Fixed half of a drone arm's fold joint: six per aircraft, 1,200 a year. Datum: the joint's face on the arm's axis; x outward, z up, mm.

The 40 mm arm tube ends at x = -22, behind two 1 mm flanges. M4 screws enter it at -57 (four, square) and -48 (one, beneath). A bracket below has a 44 mm round seat, -64.5 to -34.5.

The moving half has a 47.8 mm face and a 12 mm wide tongue, with 1.8 of bush and spring on each side. It turns on a 5 x 28 pin at x = -8, z = -16, down by 90 degrees, and 12 more on impact. The pin must be removable.

A hand collar locks both halves: thread M50 x 2 from -29 to -19, bore 47.9 from -15 outward. Leads pass through a 38 mm round opening, cut off below z = -7. Thrust bends the joint with 74 N m, in rain.

Most surfaces here share one axis, so the sleeve is turned from aluminium 6061-T6 and its face is milled afterwards.

The bore is 40.2 mm, which leaves a glue line round the tube, and ends at a floor at x = -20. The outside is 44 mm to suit the bracket. The M50 x 2 thread follows, cut 0.1 mm under size to leave room for anodising. A 47.2 mm relief separates it from the spigot. At the thread's root, just beyond the tube's end, 74 N m over about 5,080 mm³ gives 15 MPa. The 47.8 mm spigot centres in the collar.

The fork is 15.6 mm wide: the tongue plus 1.8 mm on each side. Its mouth is chamfered to squeeze the springs as the tongue enters. The lower edge is rounded to 10 mm, so the other half's face can swing past, and a flat at z = -21 gives room for the overswing.

The pin's hole is reamed through both cheeks. An M3 set screw from the joint's face holds the pin, reachable only when folded.

The model, in FreeCAD:

```python
"""Inner sleeve."""

import math

import FreeCAD as App
import Part
from FreeCAD import Vector

CLEAR = {3: 3.4, 4: 4.5, 5: 5.5, 6: 6.6}
EDGE = 0.5  # lead-in chamfer
TUBE_D = 40  # the seat of the usual 40 mm motor units
SLEEVE_BORE = 40.2  # a glue line round the tube
INNER_D, INNER_END, INNER_FLOOR = 44, -65, -20
THREAD_D = 50
THREAD_FROM = -29
THREAD_TO = -19
RELIEF_D, RELIEF_TO = 47.2, -15
SPIGOT_D = 47.8
PIVOT_X = -8
PIVOT_Z = -16
PIN_D = 5
PIN_SCREW_Y = 11.5
TONGUE_W, FORK_FLOOR, FORK_LEAD, HEEL_R, HEEL_Z = 12, -16, 0.8, 10, -24
THROAT_Z, THROAT_TO = -21, -18.5  # a flat under the spigot keeps the two sleeves apart to 105 degrees
BUSH_FLANGE_T = 1
DISC_FITTED = 0.8
WINDOW_R, WINDOW_SILL, WINDOW_CORNER, WINDOW_EDGE = 19, -7, 5.5, 1  # the leads' way
INNER_SCREW_X = -57
FOLD_STOP_SCREW_X = -48
X, Y, Z = Vector(1, 0, 0), Vector(0, 1, 0), Vector(0, 0, 1)
FORK_W = TONGUE_W + 2 * (BUSH_FLANGE_T + DISC_FITTED)


def across(at, along, d, width):
    """A hole right through a piece of that width, whose middle is at."""
    return Part.makeCylinder(d / 2, width, at - along * (width / 2), along)


def polygon(points):
    """A face in the XY plane."""
    corners = [Vector(x, y, 0) for x, y in points]
    return Part.Face(Part.makePolygon(corners + corners[:1]))


def half_section(outside, inside):
    """What a lathe leaves, from two rows of (x, diameter)."""
    return polygon([(x, d / 2) for x, d in [*inside, *outside[::-1]]])


def lead_window():
    """The opening above the hinge through which the leads pass."""
    # centre of the right corner's arc, which touches both the sill and the circle
    cz = WINDOW_SILL + WINDOW_CORNER
    cy = math.sqrt((WINDOW_R - WINDOW_CORNER) ** 2 - cz ** 2)
    k = WINDOW_R / (WINDOW_R - WINDOW_CORNER)
    m = WINDOW_CORNER * math.sqrt(0.5)
    right, left = Vector(0, cy * k, cz * k), Vector(0, -cy * k, cz * k)
    sill_right, sill_left = Vector(0, cy, WINDOW_SILL), Vector(0, -cy, WINDOW_SILL)
    edges = [
        Part.Arc(right, Vector(0, 0, WINDOW_R), left).toShape(),
        Part.Arc(left, Vector(0, -cy - m, cz - m), sill_left).toShape(),
        Part.LineSegment(sill_left, sill_right).toShape(),
        Part.Arc(sill_right, Vector(0, cy + m, cz - m), right).toShape(),
    ]
    return Part.Face(Part.Wire(edges))


THREAD_LEAD = (THREAD_D - RELIEF_D) / 2
INNER_SLEEVE_OUTSIDE = [(INNER_END, INNER_D - 2 * EDGE), (INNER_END + EDGE, INNER_D), (THREAD_FROM, INNER_D), (THREAD_FROM, RELIEF_D),
                        (THREAD_FROM + THREAD_LEAD, THREAD_D), (THREAD_TO - THREAD_LEAD, THREAD_D), (THREAD_TO, RELIEF_D), (RELIEF_TO - EDGE, RELIEF_D),
                        (RELIEF_TO, SPIGOT_D), (-EDGE, SPIGOT_D), (0, SPIGOT_D - 2 * EDGE)]
INNER_SLEEVE_INSIDE = [(INNER_END, SLEEVE_BORE + 2 * EDGE), (INNER_END + EDGE, SLEEVE_BORE), (INNER_FLOOR, SLEEVE_BORE), (INNER_FLOOR, 0), (0, 0)]
# four screws round the tube, and one more beneath it for the fold stop; then the pin and its screw
INNER_SLEEVE_HOLES = [across(X * INNER_SCREW_X, Y, CLEAR[4], THREAD_D),
                      across(X * INNER_SCREW_X, Z, CLEAR[4], THREAD_D),
                      Part.makeCylinder(CLEAR[4] / 2, THREAD_D / 2, X * FOLD_STOP_SCREW_X, Z * -1),
                      across(Vector(PIVOT_X, 0, PIVOT_Z), Y, PIN_D, TUBE_D),
                      Part.makeCylinder(3 / 2, 6.5, Vector(0, PIN_SCREW_Y, PIVOT_Z), X * -1)]

part = half_section(INNER_SLEEVE_OUTSIDE, INNER_SLEEVE_INSIDE).revolve(Vector(0, 0, 0), X, 360)
part = part.cut(lead_window().extrude(X * (INNER_FLOOR - 1)))
window_edges = [e for e in part.Edges
                if all(abs(v.X) < 0.01 and math.hypot(v.Y, v.Z) < WINDOW_R + 0.01 for v in e.Vertexes)
                and e.Length > 0.01]
part = part.makeChamfer(WINDOW_EDGE, window_edges)

# the fork
part = part.cut(Part.makeBox(-FORK_FLOOR, FORK_W, THREAD_D, Vector(FORK_FLOOR, -FORK_W / 2, -THREAD_D)))

# its lead-in, which closes the disc springs
lead_in = polygon([(0, FORK_W / 2 + FORK_LEAD), (-FORK_LEAD, FORK_W / 2), (-FORK_LEAD, -FORK_W / 2), (0, -FORK_W / 2 - FORK_LEAD)])
part = part.cut(lead_in.extrude(Z * (-THREAD_D / 2)))

part = part.cut(Part.makeBox(-THROAT_TO, THREAD_D, HEEL_R, Vector(THROAT_TO, -THREAD_D / 2, THROAT_Z - HEEL_R)))

# the heel, round which the outer sleeve's face swings
heel = Part.makeBox(2 * HEEL_R, THREAD_D, 2 * HEEL_R, Vector(-HEEL_R, -THREAD_D / 2, HEEL_Z - HEEL_R))
heel = heel.cut(Part.makeCylinder(HEEL_R, THREAD_D, Vector(-HEEL_R, -THREAD_D / 2, HEEL_Z + HEEL_R), Y))
part = part.cut(heel)

for hole in INNER_SLEEVE_HOLES:
    part = part.cut(hole)

result = part.removeSplitter()
Part.show(result)
```
